- Carries the steering gear of a boat's pod. Datum: the steering axis at the shelf's top; x forward, y to port, mm.
- Aft frame: plywood from x = -100 to -91; tenons 50 wide and 8 high rise at y = ±120.
- Fore bulkhead: plywood from x = 88 to 97; slots 50.2 × 8.2 at y = ±120.
- Bearing head: 70 diameter through the shelf, four M6 on an 84 circle.
- Servo: 60 diameter, hangs through at y = 107.1 and slides ±4 in y. Its 14 wide lead elbow reaches 45 aft. Posts, M6: x = ±60, y = 81.1 and 115.1.
- Stop, M8: x = -69, y = ±15. Encoder, M3: x = ±14, y = -58.5. Guard, M5: x = ±58, y = -60. Driver, M5: x = ±60, y = -122.
- Loads: 3 kN sideways at the head in a grounding, 1.3 kN at the stop.
- Plastic hull sides at y = ±190 move with warmth. Damp salt air.
- Four a year.

Everything on this shelf must keep its place round one axis, so it is a single plate of 5052-H32 aluminium, laser-cut, then drilled and tapped in a jig. At 8 mm it gives the M8 stop screws a full diameter of thread and fits the bulkhead's slots. Rolled plate can run 0.35 mm over, though, and at 8.35 mm it won't enter slots 8.2 mm high. Tenons thicker than 8.1 mm are therefore filed down to that before assembly, on their upper face only, so that the plate still lies level on the aft frame.

Two tenons enter the fore bulkhead, and the aft frame's tenons enter two slots in the plate. In a 3 kN sideways grounding load, four tenon edges of 8 × 9 mm bear 10 MPa before the bond helps.

The plate is 330 mm wide. That leaves about 25 mm to each hull side, so the plastic can move with warmth without straining a joint.

The servo's hole is 74 mm, for a 60 mm body that slides 4 mm either way. A 24 mm notch reaches 49 mm aft, so the potted elbow lifts out with the servo. The head's hole is 70.3 mm, and 35 mm of plate remain between the two.

The part in CadQuery (millimetres):

```python
"""Steering shelf. Tenoned between ring frame and trunk bulkhead; it stands clear of the shells, which move more with warmth.
Here x counts from the boat's transom, so the steering axis stands at x = 1140, y = 0; z = 0 is the shelf's top."""

import cadquery as cq

PLY = 9
TENON_W = 50
TENON_PLAY = 0.2
RING_FRAME_X = 1040
TRUNK_BULKHEAD_X = 1228
SHELF_T = 8
SHELF_X = 1030
SHELF_W = 330
SHELF_TENON_Y = 120
SWITCHGEAR = {"Steering driver": ((1140, -122), (60, 0))}
POD_X = 1140
HEAD_D = 70
HEAD_PCD = 84
STOP_SCREWS = ((-69, -15), (-69, 15))
BELT_SPAN = 107.13
SERVO_NOTCH = (24, 49)
SERVO_WINDOW_D = 74
PILLAR_X = (-8, 26)
PILLAR_Y = 60
GUARD_LEGS = ((60, 58), (-40, 73))
ENCODER_D = 81.49  # ring diameter over its magnetic rim
ENCODER_GAP = 0.8  # air gap as drawn; 4 mm poles are read at 0.1 to 1.5, and the shaft's play moves the ring by 0.2
ENCODER_RS = 28  # between the reader's two M3 screws
ENCODER_RX = 17  # from the reader's sensing face to its screws


def gear_screws(name):
    (x, y), (dx, dy) = SWITCHGEAR[name]
    return [(x + s * dx, y + s * dy) for s in (-1, 1)]


POD_AT = cq.Plane(origin=(POD_X, 0, 0))
GUARD_AT = cq.Plane(origin=(POD_X, 0, 0), xDir=(0, -1, 0), normal=(0, 0, 1))  # the belt runs across the hull, so that all of the gear lies under the hatch
SERVO_AT = cq.Plane(origin=(POD_X, BELT_SPAN, 0), xDir=(0, -1, 0), normal=(0, 0, 1))
PILLARS = [(x, s * PILLAR_Y) for x in PILLAR_X for s in (-1, 1)]
READER_FACE = ENCODER_D / 2 + ENCODER_GAP
READER_SCREWS = [(s * ENCODER_RS / 2, -READER_FACE - ENCODER_RX) for s in (-1, 1)]
GUARD_SCREWS = [(GUARD_LEGS[0][0], s * GUARD_LEGS[0][1]) for s in (-1, 1)]
SHELF_HOLES = [
    (POD_AT, READER_SCREWS, 3),
    (POD_AT, STOP_SCREWS, 8),
    (SERVO_AT, PILLARS, 6),
    (GUARD_AT, GUARD_SCREWS, 5),
    (cq.Plane.XY(), gear_screws("Steering driver"), 5),
]

shelf = (
    cq.Workplane("XY")
    .center((SHELF_X + TRUNK_BULKHEAD_X) / 2, 0)
    .rect(TRUNK_BULKHEAD_X - SHELF_X, SHELF_W)
    .extrude(-SHELF_T)
)

tenons = (
    cq.Workplane("XY")
    .pushPoints([(TRUNK_BULKHEAD_X, s * SHELF_TENON_Y) for s in (-1, 1)])
    .rect(2 * PLY, TENON_W)  # where the plate runs thicker than 8.1, file the tenon's upper face down to that: the slot is 8.2 high
    .extrude(-SHELF_T)
)
slots = (
    cq.Workplane("XY")
    .pushPoints([(RING_FRAME_X + PLY / 2, s * SHELF_TENON_Y) for s in (-1, 1)])
    .rect(PLY + TENON_PLAY, TENON_W + TENON_PLAY)
    .extrude(-SHELF_T)
)
shelf = shelf.union(tenons).cut(slots)

head = cq.Workplane(POD_AT).circle((HEAD_D + 0.3) / 2).extrude(-SHELF_T)
servo_notch = (
    cq.Workplane("XY", origin=(POD_X - SERVO_NOTCH[1] / 2, BELT_SPAN, 0))
    .rect(SERVO_NOTCH[1], SERVO_NOTCH[0])
    .extrude(-SHELF_T)
    .edges("|Z")
    .fillet(4)
)
servo_window = cq.Workplane(SERVO_AT).circle(SERVO_WINDOW_D / 2).extrude(-SHELF_T).union(servo_notch)
shelf = shelf.cut(head).cut(servo_window)

head_screws = cq.Workplane(POD_AT).polarArray(HEAD_PCD / 2, 45, 360, 4).circle(6 / 2).extrude(-SHELF_T)
shelf = shelf.cut(head_screws)
for place, points, d in SHELF_HOLES:
    shelf = shelf.cut(cq.Workplane(place).pushPoints(points).circle(d / 2).extrude(-SHELF_T))

result = shelf
```
